We need the front shell of a thin wing servo, 20,000 a year. It carries the front ends of the gear train and two of the three mounting points. Take x from the centre line and y from the front face; axes lie at mid-thickness.

It meets a 27×8.5 mm shell, the middle case, at y 7. Four tongues of that case, 1.1×0.85 mm, reach 0.8 mm into this one at x ±10.24, height ±2.97, and register the two. Four 1.2 mm screws with 2.3 mm heads enter from the front at x ±12.15, height ±2.9. The wing's two M2 screws pass through the thickness at x ±16.6, y 3.2, in a tray 42 mm wide.

A 4×7×2 ball bearing sits at x 7.5, y 1 to 3, and takes up to 105 N; its shaft leaves through the front face. Behind it turns a 6.96 mm wheel, to y 6. Pins start at y 0.9: 1 mm at x -1.25, and 1.2 mm at x 2.85 with 66 N. Gears on them need thrust faces at y 6.0 and y 3.14. Seats must lie within 0.02 mm; our mouldings don't hold that.

The bearing is 7 mm across in a case of 8.5 mm, so the walls decide the shape. They are 0.8 mm on the broad faces and eased to about 0.6 mm round the output wheel. PA6-GF30 suits the pin load: 66 N on 1.2 x 1.84 mm, between the chamfers of the seat and the pin's end, is 30 MPa.

The shell is injection-moulded with 0.5 degrees of draft, and a side core forms each lug hole. The bearing and pin seats are cored under size, then reamed in one jig. A shoulder ahead of the bearing touches only its outer ring.

Each pin stands in a post whose end is the gear's thrust face. The post at x -1.25 is 5.1 mm tall, so a 0.8 mm brace ties it to both broad walls. The lugs are 1.7 mm thick at mid-thickness and 38 mm over both, with 2.4 mm holes. Corner notches 0.8 mm deep seat the screw heads.

The model, in FreeCAD:

```python
"""Gear cover. With its seats under size, it is the moulding before they are reamed."""

import math
import FreeCAD as App
import Part
from FreeCAD import Vector

WIDTH = 27
THICK = 8.5
MID = THICK / 2  # from the shafts, which lie at z = 0, to each broad face
FRONT_SEAM = 7
CORNER_R, EDGE_R = 1.25, 0.3
WALL, END_WALL, FACE_WALL = 0.8, 1.0, 0.9  # broad faces, narrow sides, front and rear
DRAFT, RIB, ROOM_R, FLOOR_R = 0.5, 0.8, 0.4, 0.2
LEAD_IN, FLARE = 0.3, 0.12  # length and flare of the chamfer at the mouth of each seat
DIMPLE_X, DIMPLE_Z, DIMPLE_D, DIMPLE_DEPTH, PIP_D = -3.9, -0.5, 1.4, 0.15, 1.0  # the pip is as wide as the cover's gate
LUG_SPAN, LUG_L, LUG_T, LUG_R, LUG_EDGE_R = 38, 6.6, 1.7, 1.2, 0.2
LUG_HOLE, LUG_PITCH, LUG_HOLE_Y = 2.4, 33.2, 3.2
LUG_HOLES = [(side * LUG_PITCH / 2, LUG_HOLE_Y) for side in (-1, 1)]
SCREW_INSET = 1.35
SCREW_X, SCREW_Z = WIDTH / 2 - SCREW_INSET, MID - SCREW_INSET
SCREW_SEAT = 0.8
NOTCH_R = 1.3
SCREW_HOLE = 1.3
BOSS_HALF, BOSS_R = 1.3, 0.7  # the corner bosses
MESHES = [(0.2, 9, 31, 0.6), (0.2, 10, 31, 0.7), (0.2, 11, 30, 0.8), (0.2, 10, 31, 1.7), (0.3, 9, 22, 2.8)]
CENTRES = [module * (pinion + wheel) / 2 for module, pinion, wheel, _ in MESHES]
OUTPUT_X = 7.5
PIN_B_X = OUTPUT_X - CENTRES[4]  # second and fourth gear
PIN_A_X = PIN_B_X - CENTRES[1]  # first and third gear
PIN_A_D = 1
PIN_B_D = 1.2
PIN_Y = FACE_WALL
PINS = [(PIN_A_X, PIN_A_D), (PIN_B_X, PIN_B_D)]
PIN_PRESS = 0.01
PIN_BOSS_R = 1.4
LEVEL_GAP = 0.4
END_PLAY = 0.06
BEARING = (4, 7, 2)
BEARING_Y, SHAFT_HOLE, SEAT_SHOULDER = 1.0, 4.4, 0.28
BEARING_SEAT_D = BEARING[1] - 0.04
COLLAR_L = 0.2
COVER_BOSS_Y = BEARING_Y + BEARING[2]
WHEEL_Y = [COVER_BOSS_Y + COLLAR_L + sum(face for *_, face in MESHES[k:]) + LEVEL_GAP * (4 - k) for k in range(5)]
GEAR_FRONT_Y = [WHEEL_Y[2] + END_PLAY, WHEEL_Y[3] + END_PLAY, WHEEL_Y[4] + END_PLAY, COVER_BOSS_Y + COLLAR_L]
POST_A_Y, POST_B_Y = GEAR_FRONT_Y[2] - END_PLAY, GEAR_FRONT_Y[3] - END_PLAY
SLOPE = math.tan(math.radians(DRAFT))
DRILL_POINT = math.tan(math.radians(90 - 118 / 2))  # its length for each millimetre of radius
SCREW_PLACES = [(sx * SCREW_X, sz * SCREW_Z) for sx in (-1, 1) for sz in (1, -1)]


def rectangle(x, z, width, height, r=0.0):
    """The corners (x, z, radius) of a rectangle round that centre."""
    return [(x + sx * width / 2, z + sz * height / 2, r) for sx, sz in ((-1, -1), (1, -1), (1, 1), (-1, 1))]


def outline(corners, y, inset=0.0):
    """The wire at y round right-angled corners (x, z, radius), drawn in by the inset."""
    points = [Vector(x, y, z) for x, z, _ in corners]
    bends = []
    for k, (_, _, r) in enumerate(corners):
        before = (points[k] - points[k - 1]).normalize()
        after = (points[(k + 1) % len(points)] - points[k]).normalize()
        turn = 1 if before.x * after.z - before.z * after.x > 0 else -1  # -1 at an inside corner
        p = points[k] + (after - before) * (turn * inset)
        if r:
            r -= turn * inset
            middle = p + (after - before) * (r * (1 - math.sqrt(0.5)))
            bends.append((p - before * r, middle, p + after * r))
        else:
            bends.append((p, None, p))
    edges = []
    for k, (start, middle, end) in enumerate(bends):
        if middle:
            edges.append(Part.Arc(start, middle, end).toShape())
        edges.append(Part.LineSegment(end, bends[(k + 1) % len(bends)][0]).toShape())
    return Part.Wire(edges)


def tapered(corners, wide_y, narrow_y, end_r=0.0):
    """The outline drawn out along y, with the mould's draft on all its sides; end_r rounds the narrow end."""
    inset = SLOPE * abs(wide_y - narrow_y)
    solid = Part.makeLoft([outline(corners, wide_y), outline(corners, narrow_y, inset)], True, True)
    if end_r:
        rim = [e for e in solid.Edges if all(abs(v.Y - narrow_y) < 1e-4 for v in e.Vertexes)]
        solid = solid.makeFillet(end_r, rim)
    return solid


def tapered_round(x, z, r, wide_y, narrow_y):
    """A round post along y with the mould's draft; r is at its wide end."""
    length = abs(narrow_y - wide_y)
    post = Part.makeCone(r, r - SLOPE * length, length)
    turn = -90 if narrow_y > wide_y else 90
    post.Placement = App.Placement(Vector(x, wide_y, z), App.Rotation(Vector(1, 0, 0), turn))
    return post


def case_outline():
    return rectangle(0, 0, WIDTH, THICK, CORNER_R)


def room_outline():
    """The hollow of a shell, between its four corner bosses."""
    end_x, side_z = WIDTH / 2 - END_WALL, MID - WALL
    boss_x, boss_z = SCREW_X - BOSS_HALF, SCREW_Z - BOSS_HALF
    return [
        (boss_x, -side_z, ROOM_R), (boss_x, -boss_z, BOSS_R), (end_x, -boss_z, ROOM_R),
        (end_x, boss_z, ROOM_R), (boss_x, boss_z, BOSS_R), (boss_x, side_z, ROOM_R),
        (-boss_x, side_z, ROOM_R), (-boss_x, boss_z, BOSS_R), (-end_x, boss_z, ROOM_R),
        (-end_x, -boss_z, ROOM_R), (-boss_x, -boss_z, BOSS_R), (-boss_x, -side_z, ROOM_R),
    ]


def lug_plate(thick_y, thin_y):
    """The lugs in one plate, LUG_T thick at mid-length, drafted along y, with rounded edges."""
    plan = Part.makeBox(LUG_SPAN, LUG_L, 2 * LUG_T, Vector(-LUG_SPAN / 2, 0, -LUG_T))
    plan = plan.makeFillet(LUG_R, [e for e in plan.Edges if abs(e.CenterOfMass.z) < 0.01])
    section = rectangle(0, 0, 2 * LUG_SPAN, LUG_T + SLOPE * abs(thick_y - thin_y))
    plate = plan.common(tapered(section, thick_y, thin_y))
    return plate.makeFillet(LUG_EDGE_R, [e for e in plate.Edges if abs(e.CenterOfMass.z) > LUG_T / 4])


def bore(x, d, mouth_y, floor_y, flare=0.0, under=0.0, z=0.0):
    """The shape of a round seat along y, chamfered at its mouth; as cored it is so much under size."""
    mouth = Vector(x, mouth_y, z)
    inward = Vector(0, math.copysign(1, floor_y - mouth_y), 0)
    seat = Part.makeCylinder((d - under) / 2, abs(floor_y - mouth_y), mouth, inward)
    if flare:
        lead_in = LEAD_IN * (1 + under / 2 / flare)
        seat = seat.fuse(Part.makeCone(d / 2 + flare, (d - under) / 2, lead_in, mouth, inward))
    return seat


under = 0.0

passage_r = BEARING_SEAT_D / 2 + FLARE
core = Part.Face(outline(case_outline(), 0, WALL / 2)).extrude(Vector(0, FRONT_SEAM, 0))  # to the middle of the walls

cover = tapered(case_outline(), FRONT_SEAM, 0, end_r=EDGE_R)
cover = cover.fuse(lug_plate(LUG_L, 0)).removeSplitter()
cover = cover.cut(tapered(room_outline(), FRONT_SEAM, FACE_WALL, end_r=FLOOR_R))

inside = []
for z in (SCREW_Z, -SCREW_Z):  # behind the screw heads
    pad = tapered_round(SCREW_X, z, NOTCH_R + RIB, FACE_WALL, SCREW_SEAT + RIB).common(core)
    inside += [pad, pad.rotated(Vector(0, 0, 0), Vector(0, 1, 0), 180)]
# round the bearing and pin B, with a rib to pin A
boss = rectangle(PIN_B_X - PIN_B_D / 2 + WIDTH / 2, 0, WIDTH, THICK)
inside.append(tapered(boss, FACE_WALL, COVER_BOSS_Y).common(core))
inside.append(tapered(rectangle(PIN_A_X + CENTRES[1] / 2, 0, CENTRES[1], RIB), FACE_WALL, COVER_BOSS_Y))
# ties pin A's post to both broad walls
inside.append(tapered(rectangle(PIN_A_X, 0, RIB, THICK - WALL), FACE_WALL, POST_A_Y - LEVEL_GAP))
inside.append(tapered_round(PIN_A_X, 0, PIN_BOSS_R, FACE_WALL, POST_A_Y))
# keeps the last pinion off the bearing
inside.append(tapered_round(PIN_B_X, 0, PIN_BOSS_R, FACE_WALL, POST_B_Y))
for part in inside:
    cover = cover.fuse(part).removeSplitter()

# the four corner recesses for the screw heads
for x, z in SCREW_PLACES:
    notch = rectangle(x + math.copysign(NOTCH_R, x), z + math.copysign(NOTCH_R, z), 4 * NOTCH_R, 4 * NOTCH_R, NOTCH_R)
    cover = cover.cut(tapered(notch, 0, SCREW_SEAT))

# the broad walls are eased for the bearing and the output wheel
way = FRONT_SEAM - COVER_BOSS_Y
cover = cover.cut(tapered_round(OUTPUT_X, 0, passage_r + SLOPE * way, FRONT_SEAM, COVER_BOSS_Y))
cover = cover.cut(bore(OUTPUT_X, BEARING_SEAT_D, COVER_BOSS_Y, BEARING_Y, FLARE, under))
# only the outer ring bears
shoulder_r = BEARING_SEAT_D / 2 - SEAT_SHOULDER
cover = cover.cut(Part.makeCone(shoulder_r, SHAFT_HOLE / 2, (shoulder_r - SHAFT_HOLE / 2) * DRILL_POINT,
                                Vector(OUTPUT_X, BEARING_Y, 0), Vector(0, -1, 0)))
cover = cover.cut(bore(OUTPUT_X, SHAFT_HOLE, BEARING_Y, 0))
for (x, d), mouth_y in zip(PINS, (POST_A_Y, POST_B_Y)):
    cover = cover.cut(bore(x, d - PIN_PRESS, mouth_y, PIN_Y, FLARE, under))
for x, z in SCREW_PLACES:
    cover = cover.cut(bore(x, SCREW_HOLE, 0, FRONT_SEAM, z=z))
dimple = bore(DIMPLE_X, DIMPLE_D, 0, DIMPLE_DEPTH, z=DIMPLE_Z)
cover = cover.cut(dimple.cut(bore(DIMPLE_X, PIP_D, 0, DIMPLE_DEPTH, z=DIMPLE_Z)))
for x, y in LUG_HOLES:
    cover = cover.cut(Part.makeCylinder(LUG_HOLE / 2, THICK, Vector(x, y, -MID)))

result = cover.removeSplitter()
Part.show(result)
```
